Front skin of a keypad with sixteen raised keys, for a lab instrument that is splashed and wiped with 70% ethanol. It is glued onto a clear sheet on a flat panel area of 270 by 60 mm. Datum: the keypad's centre and the top of that sheet. Button tops, 3.5 mm across, stand 0.5 above it at x 3 to 83 in steps of 16, y ±7.6, and at x -81.8, -64, -48 and -30.2, y -7.6. They need 1 N and travel 0.25 mm. A display must be readable through the sheet, over 63 by 11 mm at (-56, 7.1). Users feel for the keys with gloves on, and a press should take no more than 4 N. We'll need 600 a year.

A single PET film without gaps around its keys keeps liquid out of them, flexes for years and stands ethanol. It is thermoformed over a simple tool and trimmed to 193 by 33 mm, with 4 mm corners and an opening of 63 by 11 for the display.

The keys are raised 0.6 mm, with walls sloped at 10° so that the film releases from the tool. Their hollow leaves 0.1 mm above the buttons, so nothing is pressed at rest. Keys are 10.4 mm high and 12.8 wide, with 3.2 mm between neighbours in a row for gloved fingers; the two outer keys under the display are 16.4 wide. The rows lie at y ±6.6, so the buttons sit 1 mm off the keys' centres.

The film is 0.2 mm thick, because it adds more force than the button itself. At 0.28 mm I'd expect 5 to 6 N a press, over the 4 N asked. Its bending force goes with the cube of its thickness: the 4 to 5 N of a 0.28 mm film fall to 1.5 to 1.8, and a press to 2.5 to 2.8 N with the button's 1 N. The film also stretches, and that force falls only in step with the thickness; but even if it made up half of the 5 N, a press would take 3.7 N. At 0.25 mm, the least that our forming shop takes, a press could still take 3.8 to 4.6 N by bending alone, so we need a shop that forms 0.2 mm film. This has to be measured on first samples.

The model, in build123d:

```python
"""Overlay."""

from build123d import *

KEYPAD_L = 193
KEYPAD_W = 33
KEYPAD_R = 4
FILM = 0.2  # thicker film makes the keys too stiff
EMBOSS = 0.6
KEY_ROW, KEY_H, KEY_R, KEY_PITCH, KEY_FIRST, KEY_W, WIDE_KEY = 6.6, 10.4, 2.5, 16, 3, 12.8, 16.4
LCD_U, WINDOW_V, WINDOW_L, WINDOW_W = -56, 7.1, 63, 11
KEYS = [(LCD_U + u, -KEY_ROW, w) for u, w in ((-25.8, WIDE_KEY), (-8, KEY_W), (8, KEY_W), (25.8, WIDE_KEY))]
KEYS += [(KEY_FIRST + i * KEY_PITCH, v, KEY_W) for v in (-KEY_ROW, KEY_ROW) for i in range(6)]


def key_pillows(inset):
    with BuildPart() as pillows:
        for u, v, w in KEYS:
            with BuildSketch():
                with Locations((u, v)):
                    RectangleRounded(w - 2 * inset, KEY_H - 2 * inset, KEY_R - inset)
            extrude(amount=EMBOSS, taper=10)
    return pillows.part


outside, inside = Pos(0, 0, FILM) * key_pillows(0), key_pillows(FILM)
with BuildPart() as overlay:
    with BuildSketch():
        RectangleRounded(KEYPAD_L, KEYPAD_W, KEYPAD_R)
        with Locations((LCD_U, WINDOW_V)):
            RectangleRounded(WINDOW_L, WINDOW_W, 1, mode=Mode.SUBTRACT)
    extrude(amount=FILM)
    add(outside)  # embossed keys
    add(inside, mode=Mode.SUBTRACT)

result = overlay.part
```
